- Top panel of a robot's head, holding what it offers: A5 forms (148 by 210), four pens 145 long and two highlighters 18 across and 114 long.
- Datum: centre of the head, at its top surface, y to the rear.
- Drops into a pocket 363.4 wide, from y −81.7 to 181.7 and 4 deep, and is glued there. Pocket corners: R46.7 at the rear, R13.7 in front.
- Below the seat the opening is 340 wide, from y −70 to 170. Anything that hangs down must pass through it.
- Payload 2 kg. People reach in from the front and the sides.
- White and smooth on top; four a year.

Forms and pens need different depths, so the panel has a tray and two round wells, all one print in white PLA. It is printed face down: the visible face takes the bed's smoothness, and props carry the floors of wells and tray.

The tray is 160 by 220, which leaves A5 paper 5 to 6 mm a side, and 44 deep. Its floor of 2.4 carries the 20 N payload, spread out, at about 1 MPa. The wells are 65 across and 84 deep, so more than half of a pen is held and the rest stands out to be grabbed. They sit one behind the other on the left, with the tray to their right.

The panel is 4 thick, flush with the rim, and 0.7 smaller than its pocket all round, because prints this size shrink by different amounts. Epoxy fills the gap. The mouths are rounded R3 for hands and paper.

The part in CadQuery (millimetres):

```python
"""Head top. The panel with the two pen wells and the tray; z = 0 is the head's top."""

import cadquery as cq

MODULE_W = 400
CORNER_R = 65
WALL, SKIN = 2, 2.4               # upright walls, level skins
RIM_W = 30                        # corbelled rim that closes a shell's top without support
RECESS_DEPTH = 100
WELL_D, WELLS = 65, [(-112, 120), (-112, -10)]
WELL_DEPTH = 84
TRAY_AT, TRAY, TRAY_DEPTH = (50, 52), (160, 220), 44
MOUTH_R = 3                       # blend round the mouths of the wells and the tray
TOP_MARGIN, TOP_T = 19, 4          # wells and tray hang from a panel that is glued into the rim


def top_outline(margin):
    """The head's top behind the recess, so far inside its edges."""
    front = RECESS_DEPTH - MODULE_W / 2 + margin
    back = MODULE_W / 2 - margin
    return (
        cq.Sketch()
        .push([(0, (front + back) / 2)])
        .rect(MODULE_W - 2 * margin, back - front)
        .reset()
        .vertices(">Y")
        .fillet(CORNER_R - margin)
        .reset()
        .vertices("<Y")
        .fillet(RIM_W - margin + 2)
        .reset()
    )


def wells_and_tray(wall, skin):
    wells = (
        cq.Workplane("XY")
        .pushPoints(WELLS)
        .circle(WELL_D / 2 + wall)
        .extrude(-(WELL_DEPTH + skin))
    )
    tray = (
        cq.Workplane("XY")
        .center(*TRAY_AT)
        .rect(TRAY[0] + 2 * wall, TRAY[1] + 2 * wall)
        .extrude(-(TRAY_DEPTH + skin))
        .edges("|Z")
        .fillet(4 + wall)
    )
    return wells.union(tray)


panel = (
    cq.Workplane("XY")
    .placeSketch(top_outline(TOP_MARGIN))
    .extrude(-TOP_T)
    .union(wells_and_tray(WALL, SKIN))
    .cut(wells_and_tray(0, 0))
)
mouths = cq.selectors.BoxSelector((-150, -70, -1), (140, 170, 1), boundingbox=True)
panel = panel.edges(mouths).fillet(MOUTH_R)

result = panel
```
